The deck is the floor of a small tracked robot's body. It ties two lengthwise rails together and carries the roll motor and the battery. One is needed a year.

Positions are x from the centreline and y along the vehicle.
- Rails: 20 mm wide, centred at x ±42, with open 6 mm T-slots on top.
- End arches: inner faces at y −189 and 182.
- Motor bracket: foot 42 wide, from the front end back, M3 screws at x ±17, y −178.5 and −167.5. A belt pulls it down with 400 N, 18 mm ahead of the front arch's inner face.
- Motor's rear support: M3 at x ±9, y −85.
- Motor leads: drop below the deck between the motor's tail at y −75.5 and the battery's padding at y −22.
- Four M4 studs at x ±42, y −30 and 160.
- Cable grommet for a 16 mm hole at (−14, 169).
- Battery: 590 g, 68 × 168 mm, centred at y 67.

Everything that mounts here needs only a flat face, above or below, so the deck is a flat sheet, laser-cut from 5052-H32, with no bends. The heavy load is the belt's 400 N at the front. The bracket's foot ends at x 21 and the rails begin at x 32, so the sheet has only 11 mm to bridge on each side, and I make it 3 mm thick.

At 102 mm wide it covers the rails to within 1 mm of their outer sides. It is 370 mm long, which leaves 0.5 mm to each arch, so the rails and not the deck set the arches' distance.

Eight M5 holes and two M3 holes follow the rails' slots. One M5 pair stands at y −181, beside the bracket, and two pairs stand at the ends of the lead window. That window is 26 mm square with 3 mm corners. Its edges and the outline are chamfered 0.3 mm on both faces, so that they don't cut wires or hands.

The model, in build123d:

```python
"""Deck."""

from build123d import *

EDGE = 0.3
CLEAR = {3: 3.4, 4: 4.5, 5: 5.5}
FRONT_Y = -189
REAR_Y = 182
FOOT_HOLES = [(side * 17, y) for side in (1, -1) for y in (10, 21)]
REST_Y = -85
REST_SCREW_X = 9
RAIL_X = 42
DECK_W, DECK_T, DECK_GAP = 102, 3, 0.5
DECK_FROM, DECK_TO = FRONT_Y + DECK_GAP, REAR_Y - DECK_GAP
DECK_BOLT_YS, DECK_SCREW_Y, POST_YS = (-181, -70, -44, 174), -120, (-30, 160)
LEAD_WINDOW = (0, -57, 26, 26)  # x, y, width, length
GROMMET_AT = (-14, 169)
GROMMET_HOLE_D = 16
SIDES = (1, -1)


def break_edges():
    """Chamfers a plate's outline and windows on both faces."""
    outlines = [wire for face in faces().filter_by(Plane.XY) for wire in face.wires() if wire.edges().filter_by(GeomType.LINE)]
    chamfer([edge for wire in outlines for edge in wire.edges()], EDGE)


def both_sides(point):
    return [(side * point[0], point[1]) for side in SIDES]


DECK_BOLTS = [(side * RAIL_X, y) for side in SIDES for y in DECK_BOLT_YS]
DECK_SCREWS = both_sides((RAIL_X, DECK_SCREW_Y))
POSTS = [(side * RAIL_X, y) for side in SIDES for y in POST_YS]
FOOT_SCREWS = [(x, DECK_FROM + y) for x, y in FOOT_HOLES]
REST_SCREWS = both_sides((REST_SCREW_X, REST_Y))


def sheet(width, y0, y1, corner, thickness, holes, windows):
    """A flat plate under z = 0 with round holes {d: points} and windows."""
    with BuildSketch() as flat:
        with Locations((0, (y0 + y1) / 2)):
            RectangleRounded(width, y1 - y0, corner)
        for d, points in holes.items():
            with Locations(*points):
                Circle(d / 2, mode=Mode.SUBTRACT)
        for x, y, w, length in windows:
            with Locations((x, y)):
                RectangleRounded(w, length, 3, mode=Mode.SUBTRACT)
    extrude(flat.sketch, -thickness)


with BuildPart() as part:
    sheet(DECK_W, DECK_FROM, DECK_TO, 1, DECK_T, {CLEAR[5]: DECK_BOLTS, CLEAR[4]: POSTS, CLEAR[3]: DECK_SCREWS + FOOT_SCREWS + REST_SCREWS, GROMMET_HOLE_D: [GROMMET_AT]}, [LEAD_WINDOW])
    break_edges()

result = part.part
```
